Each side of a stand-on vehicle has a narrow frame around its two wheels. This is the frame's outboard wall. Its datum is midway between the axles at axle height; y forward, z up, in mm.

- M12 axle studs at y ±179, z 0; up to 500 N upward at each.
- M8 shaft screw at (−41.7, −3).
- M8 screw of a chain idler at z −38, adjustable from y −71 to −61.
- Two M5 screws at (±14.5, −32.5).
- A 10 mm screw head must pass at (16, 15).
- Leaning steel legs are welded on the top edge, z 23.5, from y −82 to −42 and 53 to 94.
- A cross wall is welded to the inner face at y 35 to 37, from z −49.5 to 20.5. On the side of the vehicle that has the steel cube, a notch for the chain breaks this weld from z −13.5 to 6.5.
- On one side of the vehicle, a 10 mm steel cube is welded on at y −93 to −83, z −38.
- Keep it light. Two are needed.

Everything here is a hole pattern in one plane with welds on it, so the plate is laser-cut from 3 mm S355.

It measures 396 × 76 mm, which leaves 19 mm beyond each axle's centre. Axle holes are 12.4 mm and the M5 holes 5.3. The idler gets a slot 8.4 mm wide with 10 mm of travel, and the passing screw head an 11 mm hole. The M8 shaft hole is drilled after welding, in line with the opposite plate, because welding moves the plates.

Weight comes off where nothing is attached. The lower edge keeps its full depth between y −90 and 90, for the cross wall and the M5 screws, then rises toward both ends. Two round-ended windows, 56 × 28 and 100 × 28, lie between the attachments. The longer one leaves a 16 mm band below the forward leg's weld.

The part in CadQuery (millimetres):

```python
"""Outer plate."""

from math import cos, radians
import cadquery as cq

WHEEL_R = 101.5
WHEELBASE = 358
AXLE_Z = WHEEL_R
AXLE_D = 12
T = 3
PLATE_L, PLATE_BOTTOM, PLATE_TOP = 396, 49, 125
PLATE_TAPER, PLATE_WINDOWS = (90, 82), [(-122, 98, 56, 28), (100, 95, 100, 28)]  # the outer plates are lightened
TIE_Z = 116.5
TIE_ACCESS = 11
HELICAL_PINION, HELICAL_GEAR = (2, 7, 60), (2, 24, 30)  # module, teeth, helix


def pitch_r(gear):
    module, teeth, helix = gear
    return module * teeth / cos(radians(helix)) / 2


CROSS_Y, CROSS_Z = -pitch_r(HELICAL_PINION) - pitch_r(HELICAL_GEAR), 98.5  # the M8 shaft screw; its y is the centre distance of two gears
FOOT_SCREW_Y = 14.5
FOOT_SCREW_Z = 69
END_SCREW = (8, 16)
IDLER_Z = 63.5
IDLER_SLOT = (-71, -61)
RIB_T = 16
RIB_Y = RIB_T
SIDES = (-1, 1)

FOOT_SCREWS = [(s * FOOT_SCREW_Y, FOOT_SCREW_Z) for s in SIDES]


def plate_outline():
    """The origin lies midway between the axles, at their height; the sketch's x runs forward and its y up."""
    end, top, bottom = PLATE_L / 2, PLATE_TOP - AXLE_Z, PLATE_BOTTOM - AXLE_Z
    half = [(PLATE_TAPER[0], bottom), (end, PLATE_TAPER[1] - AXLE_Z), (end, top)]
    corners = half + [(-y, z) for y, z in half[::-1]]
    outline = (
        cq.Sketch()
        .polygon(corners + corners[:1])
        .vertices()
        .fillet(2)
        .reset()
        .push([(s * WHEELBASE / 2, 0) for s in SIDES])
        .circle(AXLE_D / 2 + 0.2, mode="s")
        .reset()
        .push([(y, z - AXLE_Z) for y, z in FOOT_SCREWS])
        .circle(2.65, mode="s")
        .reset()
        .push([(sum(IDLER_SLOT) / 2, IDLER_Z - AXLE_Z)])
        .slot(IDLER_SLOT[1] - IDLER_SLOT[0], END_SCREW[0] + 0.4, mode="s")
        .reset()
        .push([(RIB_Y, TIE_Z - AXLE_Z)])  # the tie screw's head passes both plates
        .circle(TIE_ACCESS / 2, mode="s")
        .reset()
    )
    for y, z, length, width in PLATE_WINDOWS:
        outline = outline.push([(y, z - AXLE_Z)]).slot(length - width, width, mode="s").reset()
    return outline


result = (
    cq.Workplane("XY")
    .placeSketch(plate_outline())
    .extrude(T)
    .cut(cq.Workplane("XY").center(CROSS_Y, CROSS_Z - AXLE_Z).circle((END_SCREW[0] + 0.1) / 2).extrude(T))
)
```
